A cargo drone's side arm folds by 110 degrees at this fixed half of its joint, of which 1,200 are needed a year. From the joint's centre, with x along the open arm, y toward the lock and z along the pin, the frame's face lies at x = -25 mm with M6 threads at y, z = ±21, a recess 42.1 wide and 3.5 deep and a 36 mm bore for a plug of 31.6 mm diagonal; the arm brings a knuckle 46 wide with a 15 mm eye radius on a 16 mm pin at (-7, -46), a butting face at x = 0.5, y = 32 that needs adjustment, and a heel that lands at y = -30 when folded. A lock lever with a 14.2 mm slot swings 28 degrees on a 6 mm pin at (-9, 44) and pulls up to 1,300 N, a 24 x 10 x 4 rubber pad must rub on the knuckle, and the rotor lifts 363 N at x = 893.

The rotor puts 363 x 0.893 = 324 N m on the pin, across its length. I mill the base from 7075-T6, whose hardness helps at the pin's eyes and the landing flat.

The fork is 66 mm wide with a 46.2 mm slot, which leaves ears of 9.9 mm. Their middles are 56 mm apart, so each takes 5.8 kN: 49 MPa on the 12 x 9.9 mm left beside the pin.

A 42 mm spigot centres the base on the frame. The M6 heads sink 15.5 mm, below the joint's face, and the 36 mm bore lets the plug through. An M6 stop screw sits in a recess at y = 32 and sets the open position. The rubber pad lies in a pocket 2 mm deep. The lever's 14 mm ear has a flat top and a slanted flat behind it, which stop the lever shut and open.

The part in FreeCAD (millimetres):

```python
"""Hinge base."""

import math
import FreeCAD as App
import Part
from FreeCAD import Vector

LAND = 30
SIDE_HINGE = dict(pin=16, at=(-7, -46), ear=14, knuckle=46, fork=66)
KNUCKLE_PLAY = 0.2
BRAKE_W = 10
BRAKE_L = 24
BRAKE_SINK = 2
STOP_AT = 32
STOP_HEAD = (10, 4)
STOP_SINK = 5
STOP_L = 10
BASE_T, BASE_W, BASE_BOLT, BASE_SINK, BASE_BORE, PILOT_D, PILOT_L = 25, 60, 21, 15.5, 36, 42, 3
SLEEVE_FORK = 36
LEVER_AT = (-9, 44)
EAR_W = 14
LEVER_PIN_D = 6
LEVER_OPEN = 28
LEVER_WEB = 7.5
PITCH = {3: 0.5, 4: 0.7, 5: 0.8, 6: 1.0, 8: 1.25, 12: 1.75}
CORE = {3: 2.5, 4: 3.3, 5: 4.2, 6: 5.0, 8: 6.8, 12: 10.2}
CLEAR = {3: 3.4, 4: 4.5, 5: 5.5, 6: 6.6, 8: 9.0}
X, Y, Z = Vector(1, 0, 0), Vector(0, 1, 0), Vector(0, 0, 1)
OVER = 1  # the two crossed profiles run past each other by this much


def sin(degrees):
    return math.sin(math.radians(degrees))


def cos(degrees):
    return math.cos(math.radians(degrees))


BASE_BOLTS = [(y, z) for y in (-BASE_BOLT, BASE_BOLT) for z in (-BASE_BOLT, BASE_BOLT)]


def outline(*corners):
    """The edges from the first corner to the last; a third number is that corner's radius."""
    points = [Vector(c[0], c[1], 0) for c in corners]
    edges = []
    start = points[0]
    for before, p, after, corner in zip(points, points[1:], points[2:], corners[1:]):
        if len(corner) > 2:
            radius = corner[2]
            u = (before - p).normalize()
            v = (after - p).normalize()
            angle = u.getAngle(v) / 2
            reach = radius / math.tan(angle)
            middle = p + (u + v).normalize() * (radius / math.sin(angle) - radius)
            edges.append(Part.LineSegment(start, p + u * reach).toShape())
            edges.append(Part.Arc(p + u * reach, middle, p + v * reach).toShape())
            start = p + v * reach
        else:
            edges.append(Part.LineSegment(start, p).toShape())
            start = p
    edges.append(Part.LineSegment(start, points[-1]).toShape())
    return edges


def slab(xs, ys, zs):
    return Part.makeBox(xs[1] - xs[0], ys[1] - ys[0], zs[1] - zs[0], Vector(xs[0], ys[0], zs[0]))


def drill(d, depth, along, *points):
    return [Part.makeCylinder(d / 2, depth, Vector(*p), along) for p in points]


def tap(m, depth, along, *points):
    """A blind thread, drilled three pitches deeper."""
    return drill(m, depth, along, *points) + drill(CORE[m], depth + 3 * PITCH[m], along, *points)


def seat(d, depth, along, *points, lead=0.6):
    """A bore with a lead-in chamfer."""
    cones = [Part.makeCone(d / 2 + lead, d / 2, lead, Vector(*p), along) for p in points]
    return drill(d, depth, along, *points) + cones


LOCK_HIGH = LEVER_AT[1] + LEVER_WEB


def ear_corners():
    """The side view of the lever's ear, from the joint's face backward. Its top stops the shut lever, its slanted flat the open one."""
    x, y = LEVER_AT
    ridge = x - LEVER_WEB * math.tan(math.radians(LEVER_OPEN / 2))
    return [(0, y + LEVER_WEB, 2), (ridge, y + LEVER_WEB, 10), (ridge - 10 * cos(LEVER_OPEN), y + LEVER_WEB - 10 * sin(LEVER_OPEN))]


def brake_seat(hinge):
    x, y = hinge["at"][0], BRAKE_SINK - LAND
    r = BRAKE_W / 2
    h = BRAKE_L / 2 - r
    shape = Part.Wire([
        Part.LineSegment(Vector(x + r, y, -h), Vector(x + r, y, h)).toShape(),
        Part.Arc(Vector(x + r, y, h), Vector(x, y, h + r), Vector(x - r, y, h)).toShape(),
        Part.LineSegment(Vector(x - r, y, h), Vector(x - r, y, -h)).toShape(),
        Part.Arc(Vector(x - r, y, -h), Vector(x, y, -h - r), Vector(x + r, y, -h)).toShape(),
    ])
    return Part.Face(shape).extrude(Y * -BRAKE_SINK)


def fork_holes(hinge):
    x, y = hinge["at"]
    half = (hinge["knuckle"] + KNUCKLE_PLAY) / 2
    holes = [slab((-SLEEVE_FORK - 4, hinge["ear"]), (y - hinge["ear"] - OVER, -LAND), (-half, half))]
    holes.append(brake_seat(hinge))
    holes += seat(hinge["pin"], hinge["fork"], Z * -1, (x, y, hinge["fork"] / 2), lead=0.4)
    holes += drill(LEVER_PIN_D, EAR_W, Z * -1, (*LEVER_AT, EAR_W / 2))
    holes += drill(STOP_HEAD[0] + 0.5, STOP_SINK, X * -1, (0, STOP_AT, 0))
    holes += tap(6, STOP_L + 1, X * -1, (-STOP_SINK, STOP_AT, 0))
    return holes


(x, y), ear, half, fork = SIDE_HINGE["at"], SIDE_HINGE["ear"], BASE_W / 2, SIDE_HINGE["fork"] / 2

# front view, drawn in y and z
upper = [(LOCK_HIGH + OVER, EAR_W / 2), (half, EAR_W / 2, 5.5), (half, half - 1, 6), (-LAND, fork), (y - ear - OVER, fork)]
lower = [(c[0], -c[1], *c[2:]) for c in upper[::-1]]
front = Part.Face(Part.Wire(outline(*upper, *lower, upper[0])))
front.Placement = App.Placement(Vector(x + ear + OVER, 0, 0), App.Rotation(Vector(1, 1, 1), 120))
front = front.extrude(X * (-BASE_T - x - ear - 2 * OVER))

# side view, with the eye blended into the joint's face
blend = 5.5
eye = Vector(x, y, 0)
centre = Vector(blend, y + math.sqrt((ear + blend) ** 2 - (blend - x) ** 2), 0)
on_eye = eye + (centre - eye).normalize() * ear
on_face = Vector(0, centre.y, 0)
middle = centre + ((on_eye - centre) + (on_face - centre)).normalize() * blend
edges = outline((0, centre.y), *ear_corners(), (-BASE_T, LEVER_AT[1] - 8), (-BASE_T, y - ear, ear), (x, y - ear))
edges.append(Part.Arc(Vector(x, y - ear, 0), Vector(x + ear, y, 0), on_eye).toShape())
edges.append(Part.Arc(on_eye, middle, on_face).toShape())
side = Part.Face(Part.Wire(edges))
side.translate(Z * (-fork - OVER))
side = side.extrude(Z * (2 * (fork + OVER)))

part = front.common(side)
part = part.fuse(Part.makeCylinder(PILOT_D / 2, PILOT_L, Vector(-BASE_T, 0, 0), X * -1)).removeSplitter()

holes = fork_holes(SIDE_HINGE)
holes += seat(BASE_BORE, BASE_T + PILOT_L, X * -1, (0, 0, 0), lead=1)
holes += drill(CLEAR[6], BASE_T, X * -1, *[(0, y, z) for y, z in BASE_BOLTS])
holes += drill(11, BASE_SINK, X * -1, *[(0, y, z) for y, z in BASE_BOLTS])
for hole in holes:
    part = part.cut(hole)

result = part.removeSplitter()
Part.show(result)
```
